The forearm of a lift arm swings on a vertical 50 mm shaft. This part joins the two. Measure from the forearm's mid-height.

The forearm is a steel tube, 50 wide and 100 high, welded to the part centrally. Bearing housings, which stand still, begin 100 above and below. The shaft has a 12 mm cross hole at mid-height for a dowel 70 long, which is driven in from one side and drawn out the same way. The part must pass on 2.4 kN of weight, 1.9 kN m of bending and 175 N m of brake torque, and must let the shaft be pushed out downward for service. One per arm.

Bending decides the length. The longer the hub grips the shaft, the lower the side force inside the bore, so I use nearly all the room: 198 mm, which leaves 1 mm to each housing. It is turned from S355, which welds well to the forearm, and its 50 mm bore is bored and honed to size after welding, so that the shaft slides; the weld would pull a finished bore out of true.

At 76 mm across, the wall is 13. The hub is wider than the 50 mm forearm, so the tube can be coped round it and welded along a curve instead of butting on a flat.

The dowel carries weight and torque. Torque puts 175 / 0.05 = 3.5 kN on each shear face and weight adds 1.2, together 3.7 kN or 33 MPa on a 12 mm dowel. Its hole is reamed 72 deep from one side and cut on to 73 with a flat-ended drill or an end mill. That leaves 3 mm closed at the far side, so the dowel cannot be driven through. The point of a common 118° drill is 3.5 mm long and would break out there.

The part in build123d (millimetres):

```python
"""Hub."""

import math
from build123d import *

TAPER_BORE = 50
HUB_D, HUB_HALF = 76, 99
HUB_PIN = 12
HUB_PIN_DEPTH = 72
ON_FACE = (Align.CENTER, Align.CENTER, Align.MIN)
NEAR = (0, -1, 0)


def drill(places, way, d, depth):
    """Holes from each place along way."""
    with Locations(*[Plane(p, z_dir=way) for p in places]):
        Cylinder(d / 2, depth, align=ON_FACE, mode=Mode.SUBTRACT)


def stepped(start, outside, bore=None, edge=1.0):
    """Half section of a turned piece. outside and bore list (diameter, z at its end), or a cone's two diameters and z, upward from start; square outer corners get a chamfer of edge."""

    def wall(steps):
        begins = [start] + [step[-1] for step in steps]
        ends = [end for step, begin in zip(steps, begins) for end in ((step[0], begin), step[-2:])]
        return [Vector(d / 2, z) for d, z in dict.fromkeys(ends)]

    corners, points = wall(outside) + wall(bore or [(0, outside[-1][-1])])[::-1], []
    for before, corner, after in zip(corners[-1:] + corners, corners, corners[1:] + corners[:1]):
        come, go = corner - before, after - corner
        size = math.floor(10 * min(edge, come.length / 3, go.length / 3) + 1e-6) / 10
        if corner.X > 0 and size and come.cross(go).Z > 0 and abs(come.dot(go)) < 1e-6:
            points += [corner - come.normalized() * size, corner + go.normalized() * size]
        else:
            points.append(corner)
    with BuildSketch(Plane.XZ) as section:
        Polygon(*[(p.X, p.Y) for p in points], align=None)
    return section.sketch


with BuildPart() as hub:
    revolve(stepped(-HUB_HALF, [(HUB_D, HUB_HALF)], [(TAPER_BORE, HUB_HALF)]), Axis.Z)
    drill([(0, HUB_D / 2, 0)], NEAR, HUB_PIN, HUB_PIN_DEPTH)
    drill([(0, HUB_D / 2, 0)], NEAR, HUB_PIN - 0.3, HUB_PIN_DEPTH + 1)

result = hub.part
```
